On a drone's drive line this hub passes up to 150 N·m at 4,750 rpm from a 25 mm shaft with an 8 × 7 × 28 key, standing 3 mm proud, to a flexible disc pack 84 mm across, which is held by three 10 mm shoulder screws with 16 mm heads on a 64 mm circle. Measured from the hub's inner end, which bears on a bearing's inner ring and may be no wider than 36 mm for the first 2 mm, a 40 mm oil seal runs on it from 2 to 10 mm, and the disc pack starts at 36 mm. An end screw with a 35 mm washer, bedded in sealant, holds the hub on its shaft, and 80 hubs are needed a year.

The key decides the material. 150 N·m at 12.5 mm radius is 12 kN, on 3 mm of height and 20 mm of straight length, so 200 MPa. That is too near the yield of common aluminium for a drive that pulses. 42CrMo4 bears it. Tempered to about 30 HRC it is too soft for the seal, whose lip runs at 10 m/s and wants 55 HRC, so the barrel is induction-hardened to 55 HRC from 2 to 10 mm, about 1 mm deep, before it is ground.

The hub is turned as a 40 mm barrel with an 8 mm flange of 84 mm. A 36 mm nose, 2 mm long, touches only the inner ring. The barrel is ground where the lip runs, and it leaves 4 mm beside the screw heads.

The bore is 25 mm, for a press fit. The keyway is broached right through, which leaves 3.7 mm of wall in the barrel at the keyway's corners. It also opens a way for oil under the seal, which the sealant under the end washer closes. The three 10 mm holes are reamed, because the screws' shoulders centre the disc pack.

The model, in build123d:

```python
"""Coupling hub."""

import math
from typing import NamedTuple
from build123d import *

def sin(angle):
    return math.sin(math.radians(angle))


def cos(angle):
    return math.cos(math.radians(angle))


class Turned(NamedTuple):
    """A round piece along z: where it starts, and its steps outside and inside as (diameter, end), or for a cone (diameter, end, diameter at the end)."""
    start: float
    outside: list
    inside: list = []


Z = Vector(0, 0, 1)
DOWN = (Align.CENTER, Align.CENTER, Align.MAX)
LEAD_IN = 0.5
TAPER = 1 / 10  # the steepest cone whose edges get a lead-in
HUB_SEAL = MAST_SEAL = (40, 52, 7)  # DIN 3760
KEY_SHORT = (8, 7, 28)
KEY_TOP = 3
SHAFT_D = 25
HUB_L = 36
FLANGE_D = 84
FLANGE_T = 8
FLEX_PCD = 64
FITTED_D = 10
COUPLING_HUB = Turned(0, [(36, 2), (HUB_SEAL[0], HUB_L - FLANGE_T), (FLANGE_D, HUB_L)], [(SHAFT_D, HUB_L)])


def frame(origin, z=Z, x=None):
    """A place with its z axis, and its x axis if that matters."""
    return Location(Plane(origin, x_dir=x, z_dir=z))


def ring(pcd, count, first=0):
    return [(pcd / 2 * cos(first + 360 * k / count), pcd / 2 * sin(first + 360 * k / count)) for k in range(count)]


def side_points(start, steps, inside=False):
    """One side of a turned piece as (radius, z), with a lead-in on every open edge but those of a groove or a steep cone."""
    sign, points = -1 if inside else 1, []
    radii, ends = [(d / 2, (cone[0] if cone else d) / 2) for d, _, *cone in steps], [start] + [step[1] for step in steps]
    groove = [0 < k < len(radii) - 1 and not inside and radii[k - 1][1] > r < radii[k + 1][0] for k, (r, _) in enumerate(radii)]
    for k, (first, last) in enumerate(radii):
        slope = (last - first) / (ends[k + 1] - ends[k])
        for r, z, other, way in ((first, ends[k], k - 1, 1), (last, ends[k + 1], k + 1, -1)):
            step = sign * (r - radii[other][way > 0]) if 0 <= other < len(radii) else 2 * LEAD_IN
            lead = 0 if step <= 0 or not r or abs(slope) > TAPER or 0 <= other < len(radii) and groove[other] else min(LEAD_IN, step / 2)
            points += [(r - sign * lead, z), (r + way * lead * slope, z + way * lead)][::way] if lead else [(r, z)]
    return list(dict.fromkeys(points))


def half_section(piece):
    bore = side_points(piece.start, piece.inside or [(0, piece.outside[-1][1])], inside=True)
    with BuildSketch(Plane.XZ) as section:
        Polygon(*side_points(piece.start, piece.outside), *reversed(bore), align=None)
    return section.sketch


def drill(places, d, depth):
    """Holes that go down from each place."""
    with Locations(*places):
        Cylinder(d / 2, depth, align=DOWN, mode=Mode.SUBTRACT)


def on(z, points, up=True):
    return [frame((x, y, z), Z if up else -Z) for x, y in points]


def hub_keyway(key, d):
    Box(d / 2 + KEY_TOP + 0.3, key[0], 400, align=(Align.MIN, Align.CENTER, Align.CENTER), mode=Mode.SUBTRACT)


with BuildPart() as part:
    revolve(half_section(COUPLING_HUB), Axis.Z)
    hub_keyway(KEY_SHORT, SHAFT_D)
    drill(on(HUB_L, ring(FLEX_PCD, 3)), FITTED_D, FLANGE_T)

result = part.part
```
